House the motor controller of a small combat robot, one a year.

The board is 55.6 x 43.6 x 1.6 mm and stands upright on its long edge. Four leads, 3.5 mm thick, rise out through the lid, with their middles 10.6 mm from the board's rear face. Allow 2 mm for solder joints on its front face. A separate lid closes the top with two 2.2 mm tapping screws.

The case is taped into a cradle, 61 mm wide between its walls, on a floor with an opening of 44 x 14 mm in the middle. Fore and aft there are 24 mm between the cradle's upper deck and the battery tray. Nothing limits the height.

Stalled, the board gives off an estimated 3.4 W, and air can pass through the cradle's opening. Blows reach 9 g. The crew should be able to swap the board without taking out the case.

Standing the board up makes a narrow box that fits the gap, and its heat then drives air upward. The case is 60 x 23 x 46 mm outside with 1.8 mm walls, open at the top. I print it in PA12 powder: it is a single piece with rails and posts inside, and the nylon insulates.

The board slides down between two rails at each end. Their gap is 2.1 mm for a 1.6 mm board, since printed faces need 0.5 mm of play. No screws hold it; the lid stops it from rising. In front of the board 2.5 mm are free for the joints, and behind it 15.3 mm for parts and leads.

Seven slots, 2.5 x 10 mm, in the floor lie over the cradle's opening and let cool air in.

Two posts for the lid's screws grow out of the rear corners, clear of the board. They have 1.7 mm pilot holes, 7 mm deep.

The model, in OpenSCAD:

```openscad
// Controller case.

$fn = 96;
eps = 0.01;

LEFT = -1;
RIGHT = 1;
SIDES = [LEFT, RIGHT];
SMALL_PILOT = 1.7;
SINTERED_PLAY = 0.5;  // across a sintered socket
ESC_W = 60;
ESC_D = 23;
ESC_H = 46;
ESC_WALL = 1.8;
ESC_R = 2;
BOARD_T = 1.6;
BOARD_Y = 7.2;
ESC_POSTS = [for (s = SIDES) [s * 26, -7.5]];

x = ESC_W / 2 - ESC_WALL;
y = ESC_D / 2 - ESC_WALL;

module block(x0, x1, y0, y1, z0, z1) {
    translate([(x0 + x1) / 2, (y0 + y1) / 2, (z0 + z1) / 2])
        cube([abs(x1 - x0), abs(y1 - y0), abs(z1 - z0)], center = true);
}

module posts(d, places, z0, z1) {
    for (p = places)
        translate([p[0], p[1], z0])
            cylinder(d = d, h = z1 - z0);
}

module case() {
    difference() {
        union() {
            difference() {
                linear_extrude(ESC_H)
                    offset(r = ESC_R)
                        square([ESC_W - 2 * ESC_R, ESC_D - 2 * ESC_R], center = true);
                block(-x, x, -y, y, ESC_WALL, ESC_H + eps);
            }
            for (s = SIDES) {  // the board slides down between two rails at each end
                block(s * (x - 1.6), s * (x + eps), BOARD_Y + SINTERED_PLAY / 2, y + eps,
                      ESC_WALL - eps, ESC_H);
                block(s * (x - 1.6), s * (x + eps), BOARD_Y - BOARD_T - 1.75,
                      BOARD_Y - BOARD_T - SINTERED_PLAY / 2, ESC_WALL - eps, ESC_H);
            }
            posts(5.6, ESC_POSTS, ESC_WALL - eps, ESC_H);
        }
        posts(SMALL_PILOT, ESC_POSTS, ESC_H - 7, ESC_H + eps);
        for (k = [-3:3])  // air comes in from below
            translate([6 * k, -1.5, 0])
                cube([2.5, 10, 3 * ESC_WALL], center = true);
    }
}

case();
```
